- Finishes the lower edge of a viewing slot that runs round a robot's front. People see and touch it.
- Datum: robot's centre at floor level; the front faces -y.
- It stands on the cut edge of the plastic skirt at z 78. That edge is 3 mm thick, and its outer face lies 1 mm inside the body's outline.
- Body outline: 380 wide, front at y=-238 bowed R900, sides bowed R1800, front corners R88.
- The slot begins at z 85 and ends on both sides at y=-158, where the skirt's full wall rises.
- Behind, a black hood begins 9 mm inside the outline.
- Two sensor beams, 10 mm high, pass over it at the corners. They slope 35° down and outward, and their centres cross the outline at z 89.
- White like the skirt; wiped daily. 40 a year.

This is a thin strip that follows a bowed front and two corners, with a rounded section. Bent from a straight profile it would spring and twist. Sintered in PA12 it comes out in its final curve, and it is then sanded, painted white and bonded to the skirt.

The section is 7 × 7 mm. Its outer face lies 1 mm inside the outline, flush with the skirt below. Its foot covers the whole 3 mm edge, and its back stays 1 mm short of the hood.

The upper outer edge is rounded to R6. That is kind to fingers, and the sensors need it too. One millimetre inside the outline, the beam's lower side is at about z 83.6, so a square edge at z 85 would cut into it. The rounded lip is only at z 79 there.

Both ends stop 0.3 mm short of the skirt's wall, so that the strip drops in without trimming.

CAD program (OpenSCAD, mm):

```openscad
// Slot lip. The rounded lower edge of the lidar slot.

$fn = 96;

SEAM = 0.3;
HALF = 190;  // half width
FRONT = -238;
CORNER = 88;  // front corner radius
BOWS = [900, 1800];  // radii of the front and the sides
SLOT_Z = 85;
SLOT_END = -158;
SLOT_LIP = 7;
INSET = 1;  // under the skin
ROUND = SLOT_LIP - INSET;
eps = 0.01;

// The front corner on +x touches both the front bow and the side bow
centre = [0, FRONT + BOWS[0]];
side = [HALF - BOWS[1], 0];
span = norm(centre - side);
u = (centre - side) / span;
run = (pow(BOWS[1] - CORNER, 2) - pow(BOWS[0] - CORNER, 2) + span * span) / (2 * span);
corner = side + u * run + [u.y, -u.x] * sqrt(pow(BOWS[1] - CORNER, 2) - run * run);

// Directions of the normals where the corner meets the front and the side
a_front = atan2(corner.y - centre.y, corner.x - centre.x);
a_side = atan2(corner.y - side.y, corner.x - side.x);

// The outline from the left side to the right: arc centre, radius, angle
steps = $fn / 2;
path = [
    for (i = [0 : steps])
        [[-corner.x, corner.y], CORNER, -180 - a_side + (a_side - a_front) * i / steps],
    for (i = [1 : steps - 1])
        [centre, BOWS[0], -180 - a_front + (180 + 2 * a_front) * i / steps],
    for (i = [0 : steps])
        [corner, CORNER, a_front + (a_side - a_front) * i / steps]
];

// The section of the lip: distance in from the outline, height
section = [
    [SLOT_LIP + 1, SLOT_Z - SLOT_LIP],
    [INSET, SLOT_Z - SLOT_LIP],
    for (i = [0 : $fn / 4])
        let (a = 360 * i / $fn)
        [INSET + ROUND * (1 - cos(a)), SLOT_Z - ROUND * (1 - sin(a))],
    [SLOT_LIP + 1, SLOT_Z]
];

// Carries a section along a path of arcs
module sweep(path, section) {
    n = len(section);
    m = len(path);
    polyhedron(
        points = [
            for (p = path, s = section)
                [p[0].x + (p[1] - s[0]) * cos(p[2]),
                 p[0].y + (p[1] - s[0]) * sin(p[2]),
                 s[1]]
        ],
        faces = [
            [for (j = [n - 1 : -1 : 0]) j],
            for (i = [0 : m - 2], j = [0 : n - 1])
                let (k = (j + 1) % n)
                [i * n + j, i * n + k, (i + 1) * n + k, (i + 1) * n + j],
            [for (j = [0 : n - 1]) (m - 1) * n + j]
        ],
        convexity = 4
    );
}

// A piece of its own, as its inward curl would lock the skirt on its form
intersection() {
    sweep(path, section);
    translate([-HALF, FRONT, SLOT_Z - SLOT_LIP - eps])
        cube([2 * HALF, SLOT_END - SEAM - FRONT, SLOT_LIP + 2 * eps]);
}
```
